- One of two equal halves that hold four copper pipes under a wire tray, so that they don't shake.
- The pipes run side by side in one plane, 15 mm below the tray's underside.
- Datum: midway between two M5 threads in the tray, which are 90 mm apart on a line square to the pipes.
- Pipe axes on that line: 3.18 mm pipes at -31 and -12, a 6.35 mm pipe at 3 and a 9.53 mm pipe at 29.
- The halves lie above and below the pipes, and the screws pass through both.
- Vibration at 21.7 and 57.5 Hz; pipes at up to about 45 °C. Soft copper must not be dented or worn.
- 600 a year.

Soft copper and constant vibration call for a plastic bar. Acetal is stiff, wears little and machines cleanly.

The bar is 106 mm long and 16 wide. Each groove is a half round of its pipe's own diameter. The bar's face lies 0.25 mm short of the pipes' middle plane, so two halves still have 0.5 mm between them when they close on the copper. The screws thus press on the pipes and not bar on bar.

The back lies 15 mm from that plane, so the upper half sits flat against the tray. Over 10 mm of material remains behind the deepest groove. The 5.5 mm screw holes keep more than 8 mm of wall to the nearest grooves.

Sawn strip is faced, grooved and drilled. Turned over, the same part serves as the other half.

CAD program (CadQuery, mm):

```python
"""Tray clamp bar. Steadies four lines under the wire tray: none of them rings under 75 Hz.

Drawn as the lower half. The origin is midway between the screws, in the pipes' middle plane,
15 mm below the tray's underside; x runs from screw to screw and z points up to the tray.
"""

import cadquery as cq

BOTH = (-1, 1)
THREE_EIGHTHS, QUARTER, CAPILLARY = (9.53, 0.8, 20), (6.35, 0.8, 13), (3.18, 0.7, 10)
MANIFOLD_Y = 366
PORTS = {
    "low gauge": (-19, CAPILLARY), "charge": (-4, QUARTER),
    "high gauge": (-38, CAPILLARY), "separator": (22, THREE_EIGHTHS),
}
CLAMP_W = 16
CLAMP_T = 15
CLAMP_NIP = 0.25
TRAY_CLAMP_Y = 359
TRAY_CLAMP_L = 106
TRAY_CLAMP_SCREW = 45
CLEAR = {5: 5.5}

TRAY_CLAMPED = [
    (MANIFOLD_Y + PORTS[name][0] - TRAY_CLAMP_Y, PORTS[name][1])
    for name in ("high gauge", "low gauge", "charge", "separator")
]
screws = [s * TRAY_CLAMP_SCREW for s in BOTH]

bar = (
    cq.Workplane("XY", origin=(0, 0, -CLAMP_T))
    .rect(TRAY_CLAMP_L, CLAMP_W)
    .extrude(CLAMP_T - CLAMP_NIP)
)
for x, size in TRAY_CLAMPED:
    bar = bar.cut(cq.Workplane("XZ").center(x, 0).circle(size[0] / 2).extrude(CLAMP_W, both=True))
bar = bar.cut(
    cq.Workplane("XY", origin=(0, 0, -CLAMP_T))
    .pushPoints([(x, 0) for x in screws])
    .circle(CLEAR[5] / 2)
    .extrude(CLAMP_T)
)

result = bar
```
